Behind this cover on a welding robot's elbow sit an encoder board, a battery and the plugs of the arm's wiring, up to 37 mm above a flat machined face. From the elbow axis (x forward, z up, mm) that face has M4 threads 7 mm deep at (106, 267), (160, 267), (219, 258), (238, 200), (219, 132) and (176, 123), under a gasket squeezed to 0.8 mm. The casing ends at x = 96; along that rear edge the cover closes on the edge of a 2.5 mm plate, flush with the face, from x = 92.7 to 95.2. A 34 mm sleeved cable lies on the face and enters at (119, 121), rising at 45°, with its clip 12 mm inside; 22 to 28 mm past that mouth a rubber gland, 26.6 mm wide at its foot and 29.3 mm high, must be squeezed round the bare 8 mm bundle to keep dust and splashes out, and 3,000 covers are needed yearly.

Two shapes meet here: a roomy dome for the electronics and a spout for a thick cable at 45°. Pressing that from sheet would take several parts, so it is die-cast in A380, drilled and painted.

The dome is 44 mm high with walls of 3 to 4 mm. Left solid, its corner beside the mouth, near (100, 139), would be about 10 mm thick and likely to turn porous as it cools. A tapered pocket from the gasket side therefore cores it out, about 4 by 9 mm at its foot. Its end slopes with the roof, from 18.5 mm deep at the rear to about 21 mm towards the spout. That leaves about 3 mm of metal behind and above it, and 2.6 mm at the foot beside the clip's room. Past the pocket's end, where the roof runs into the spout, 6 to 7 mm is left. The thickest spot is about 8 mm, under the roof near (115, 156), where the gland's wall meets the spout's side, and pores are likeliest there. The gasket covers the pocket's mouth. Flat facets lean inward from foot to crown, which gives the die its draft. A 3.5 mm lip carries the six M4 screws; with 10 mm screws, 5.7 mm of thread is used and the 7 mm holes are not bottomed.

The spout is 64 mm wide and open at the mouth through a rounded notch 40 mm wide at its foot. The draft narrows it to 38.2 mm at the cable's middle, about 2 mm clear on each side. Behind it an inner wall crosses the spout with a tapered notch for the gland. Screwing the cover down wedges the gland on to the bundle, so the gland needs no screws of its own. The cable's clip sits in the small room between mouth and wall.

CAD program (build123d, mm):

```python
"""Elbow cover.

x and y here are the brief's x and z, from the elbow axis. z = 0 is the joint face on the gasket, and z points out from the arm.
"""

import functools
import math
from collections import namedtuple
from build123d import *

DIE_DRAFT = 3  # die castings
LEAD_IN = 0.4
SLOT_SWING = 3.5
GROOVE = 2.5
RING_CUTS = {"groove": GROOVE, "track": 12}  # their widths
PITCH = {3: 0.5, 4: 0.7, 5: 0.8, 6: 1, 8: 1.25, 10: 1.5, 16: 2}
CLEAR = {3: 3.4, 4: 4.5, 5: 5.5, 6: 6.6, 8: 9, 10: 11, 16: 18}
WAYS = {"+X": Vector(1, 0, 0), "-X": Vector(-1, 0, 0), "+Y": Vector(0, 1, 0), "-Y": Vector(0, -1, 0), "+Z": Vector(0, 0, 1), "-Z": Vector(0, 0, -1)}
CENTRE = (0, 0)


def sign(way):
    return 1 if way[0] == "+" else -1


def point(way, level, spot=CENTRE):
    k = "XYZ".index(way[1])
    return Vector(*spot[:k], level, *spot[k:])


def on(way, level, spot=CENTRE, turn=0):
    """The place of a piece that stands on that face, its own z along the way."""
    return Location(Plane(point(way, level, spot), x_dir=(0, 1, 0) if way[1] == "X" else (1, 0, 0), z_dir=WAYS[way])) * Rot(0, 0, turn)


def polar(radius, angle, centre=CENTRE):
    return centre[0] + radius * math.cos(math.radians(angle)), centre[1] + radius * math.sin(math.radians(angle))


def oblong(u0, u1, v0, v1, radius=0):
    return [(u0, v0, radius), (u1, v0, radius), (u1, v1, radius), (u0, v1, radius)]


def leaning(corners, angle, centre):
    """An outline turned by an angle and moved to a centre."""
    return [(*polar(v, angle + 90, polar(u, angle, centre)), r) for u, v, r in corners]


def inset(corners, by):
    """The outline that lies so far inside another. Corners are (u, v, radius)."""
    spots = [Vector(c[0], c[1]) for c in corners]
    hand = math.copysign(1, sum(a.cross(b).Z for a, b in zip(spots, spots[1:] + spots[:1])))
    out = []
    for k, here in enumerate(spots):
        a, b = (here - spots[k - 1]).normalized(), (spots[(k + 1) % len(spots)] - here).normalized()
        moved = here + Vector(-a.Y - b.Y, a.X + b.X) * (hand * by / (1 + a.dot(b)))
        radius = corners[k][2] and max(corners[k][2] - by * math.copysign(1, hand * a.cross(b).Z), 2)
        out.append((moved.X, moved.Y, radius))
    return out


def outline(corners, way="+Z", level=0):
    """A flat face through corners (u, v) or (u, v, radius)."""
    spots, runs = [point(way, level, c[:2]) for c in corners], []
    for k, here in enumerate(spots):
        radius = corners[k][2] if len(corners[k]) > 2 else 0
        a, b = (spots[k - 1] - here).normalized(), (spots[(k + 1) % len(spots)] - here).normalized()
        half = math.radians(a.get_angle(b)) / 2
        leg = radius / math.tan(half)
        runs.append((here + a * leg, here + (a + b).normalized() * (radius / math.sin(half) - radius), here + b * leg) if radius else (here,))
    edges = []
    for before, run in zip(runs[-1:] + runs, runs):
        if (run[0] - before[-1]).length > 1e-6:
            edges.append(Edge.make_line(before[-1], run[0]))
        if len(run) > 1:
            edges.append(Edge.make_three_point_arc(*run))
    face = Face(Wire(edges))
    return face if face.normal_at().dot(WAYS[way]) > 0 else outline(corners[::-1], way, level)


def prism(way, start, end, corners, draft=0, edge=0):
    """An outline extruded from one level to another, with draft and a rounded far edge."""
    face, depth = outline(corners, way, start), abs(end - start)
    solid = Solid.extrude(face, WAYS[way] * depth)
    if draft:
        walls = [f for f in solid.faces() if abs(f.normal_at().dot(WAYS[way])) < 0.5]
        solid = solid.draft(walls, Plane(on(way, start)), draft)
    if edge:
        solid = solid.fillet(edge, solid.faces().sort_by(Axis((0, 0, 0), WAYS[way]))[-1].edges())
    return solid


def spun(axis, corners, spot=CENTRE):
    """A body of revolution through corners (radius, level) or (radius, level, rounding)."""
    return Solid.revolve(outline(corners, "-Y"), 360, Axis.Z).moved(on("+" + axis, 0, spot, 90 if axis == "X" else 0))


Cut = namedtuple("Cut", "kind what way level spots size depth")
Casting = namedtuple("Casting", "skin cores")


def drilled(what, way, level, d, depth, spots):
    return Cut("drill", what, way, level, spots, d, depth)


def slot_arc(spot):
    """Start, middle and end of a curved slot."""
    return [polar(math.hypot(*spot), math.degrees(math.atan2(spot[1], spot[0])) + k * SLOT_SWING) for k in (-1, 0, 1)]


def machine(cuts):
    """Takes the listed features out of the part that is being built."""
    for kind, _, way, level, spots, size, depth in cuts:
        r = size / 2
        if kind == "face":
            add(prism(way, level, level + sign(way) * depth, spots), mode=Mode.SUBTRACT, clean=False)
            continue
        if kind in RING_CUTS:
            add(spun("Z", oblong(r - RING_CUTS[kind] / 2, r + RING_CUTS[kind] / 2, -depth, 0)).moved(on(way, level)), mode=Mode.SUBTRACT, clean=False)
            continue
        if kind == "slot":
            face = Plane(on(way, level))
            arcs = [Edge.make_three_point_arc(*[face.to_local_coords(point(way, level, place)) for place in slot_arc(spot)]) for spot in spots]
            add([Solid.extrude(Face(arc.offset_2d(r)), (0, 0, -depth)).moved(face.location) for arc in arcs], mode=Mode.SUBTRACT, clean=False)
            continue
        if kind == "sink":
            wall = [(r, 0), (r, depth)]
        elif kind == "seat":
            wall = [(r, 0), (r, depth - LEAD_IN), (r + LEAD_IN, depth)]
        elif kind in ("tap", "jig"):
            core = r - PITCH[size] / 2
            wall = [(core, -depth - 2 * PITCH[size]), (core, -depth), (r, -depth), (r, 0)]
        else:
            wall = [(r, -depth), (r, 0)]
        tool = spun("Z", [(0, wall[0][1] - 0.5 * r * (kind == "gauge")), *wall, (0, wall[-1][1])])
        add([tool.moved(on(way, level, spot)) for spot in spots], mode=Mode.SUBTRACT, clean=False)


def pour(casting):
    """Starts a part as its raw casting."""
    add(casting.skin)
    for core in casting.cores:
        add(core, mode=Mode.SUBTRACT)


BARREL_BACK = 96
HOUSING_SCREWS = [(106, 267), (160, 267), (219, 258), (238, 200), (219, 132), (176, 123)]
SPOUT, SPOUT_ANGLE, SPOUT_WIDE, SPOUT_LONG = (119, 121), 45, 64, 52  # of the elbow cover: the middle of its mouth
SPOUT_WALL = (22, 28)  # behind the mouth: the wall where a gland grips and seals the bundle


def spout(start, end, width, radius):
    """An oblong along the conduit where it enters the elbow cover."""
    return leaning(oblong(start, end, -width / 2, width / 2, radius), SPOUT_ANGLE, SPOUT)


COVER_LIP = 3.5
ELBOW_COVER = [(BARREL_BACK - 4, 272, 6), (243, 272, 46), (243, 118, 46), (BARREL_BACK - 4, 118, 6)]
ELBOW_DOME = [(95, 261), (203, 261), (232, 232), (232, 155), (206, 129), (95, 129)]
ELBOW_CROWN = [(112, 242), (192, 242), (208, 226), (208, 154), (194, 140), (112, 140)]
DOME_EAVES, DOME_HIGH = 20, 44
GLAND_NOTCH = [(-13, 0, 0), (13, 0, 0), (11, 29, 9), (-11, 29, 9)]


def faceted(wall):
    """The elbow cover's dome, or the room under it."""
    foot, crown = ([(u, v, 0) for u, v in shape] for shape in (ELBOW_DOME, ELBOW_CROWN))
    levels = ((inset(foot, wall), 0), (inset(foot, wall + 1.2), DOME_EAVES - wall / 2), (inset(crown, wall / 2 + 0.4 * wall), DOME_HIGH - wall))
    return Solid.make_loft([outline([(u, v, 9 - wall) for u, v, _ in shape], "+Z", z).outer_wire() for shape, z in levels], ruled=True)


@functools.cache
def elbow_cover_casting():
    skin = prism("+Z", 0, COVER_LIP, ELBOW_COVER, DIE_DRAFT, 1) + faceted(0) + prism("+Z", 0, DOME_HIGH - 1.5, spout(0, SPOUT_LONG, SPOUT_WIDE, 12), DIE_DRAFT, 8)
    room = faceted(3) + prism("+Z", 0, DOME_HIGH - 4.5, spout(12, SPOUT_LONG - 3, SPOUT_WIDE - 6, 9), DIE_DRAFT, 5)
    room -= prism("-Z", DOME_HIGH, 0, spout(-16, SPOUT_WALL[1] - 0.5, SPOUT_WIDE + 1, 8), DIE_DRAFT / 2)  # the wall round the sleeve's clip
    room -= prism("-Z", DOME_HIGH, 0, oblong(94, 106, 140, 150, 2), DIE_DRAFT)  # fills the wedge between that wall and the dome's
    room += prism("+Z", 0, DOME_HIGH - 4.5, spout(3, SPOUT_WALL[0] + 2, SPOUT_WIDE - 6, 8), DIE_DRAFT, 4)
    room += prism("+Z", 0, 37, spout(-30, SPOUT_WALL[0] - 1, 40, 19), DIE_DRAFT, 16)  # the conduit's notch
    room += prism("+X", SPOUT_WALL[0] - 6, SPOUT_WALL[1] + 6, GLAND_NOTCH).moved(on("+Z", 0, SPOUT, SPOUT_ANGLE))
    pocket = faceted(3) & prism("+Z", 0, 25, [(94, 135, 2), (103, 135, 3), (101, 144, 2), (94, 144, 2)], DIE_DRAFT - 1)  # cores out the dome's corner beside the mouth
    return Casting(skin, [room, pocket])


ELBOW_COVER_CUTS = [drilled("screw holes", "+Z", COVER_LIP, CLEAR[4], COVER_LIP + 1, HOUSING_SCREWS)]

with BuildPart() as cover:
    pour(elbow_cover_casting())
    machine(ELBOW_COVER_CUTS)

result = cover.part
```
